Three 600 V fuses stand upright side by side in a switch box. An insulating wall goes between each two, so that a loose strand or a dropped tool can't bridge phases. Two per switch make 2,000 a year.
- Fuses: 295 mm long, 66 mm across, at 115 mm centres. Their axes stand 61 mm in front of the fuse bases' front faces.
- Bases: two moulded slabs, 8 mm thick, one above the other with 162 mm between their edges. Midway between fuses, each of these edges has a slot 3.4 mm wide and 8 mm deep, right through the slab.
- Live cable lugs reach 22 mm behind the slabs' front faces. Their cables enter from behind, through a window in the earthed panel.
- Room: a door 136 mm in front of those faces and an earthed panel 42 mm behind them.
- No metal fasteners this close to live parts. Indoors, near warm fuses.

The two bases can hold the wall by themselves, so it needs no screws. It is cut flat from 3 mm GPO-3, a glass-polyester laminate that resists tracking and the fuses' warmth.

A neck 177.6 mm high fits between the slabs and enters each slot by 7.8 mm, with 0.2 mm left at the bottom. Behind the slabs the sheet widens again by 4 mm at each end, and in front it widens to its full height. So it laps both faces of each slab and can't slide forward or back. Once both bases are fixed it can't move up or down either. At 3 mm it has 0.4 mm of play in the slots.

The front part is 310 mm high, 7.5 mm past each end of a fuse. It reaches 105 mm forward, which is 11 mm beyond the fuse bodies. The tail runs 35 mm back, between the cable lugs, and stays 7 mm off the earthed panel. That is 13 mm past the lugs' rear ends, where the cables enter. A 20 mm tail would end 2 mm short of them, and a loose strand there could pass behind the wall to the next phase.

CAD program (CadQuery, mm):

```python
"""Barrier. Its two notches lap the slabs of the fuse bases, and its tail runs past the cable lugs."""

import cadquery as cq

SLAB = 8
FUSE_SPAN = 244
FUSE_BASE_W = 82

v = (FUSE_SPAN - FUSE_BASE_W) / 2 + 7.8
half = [(-105, 155), (-0.2, 155), (-0.2, v), (SLAB + 0.2, v), (SLAB + 0.2, v + 4), (35, v + 4)]

result = (
    cq.Workplane("XY")
    .polyline(half + [(x, -y) for x, y in half[::-1]])
    .close()
    .extrude(3)
)
```
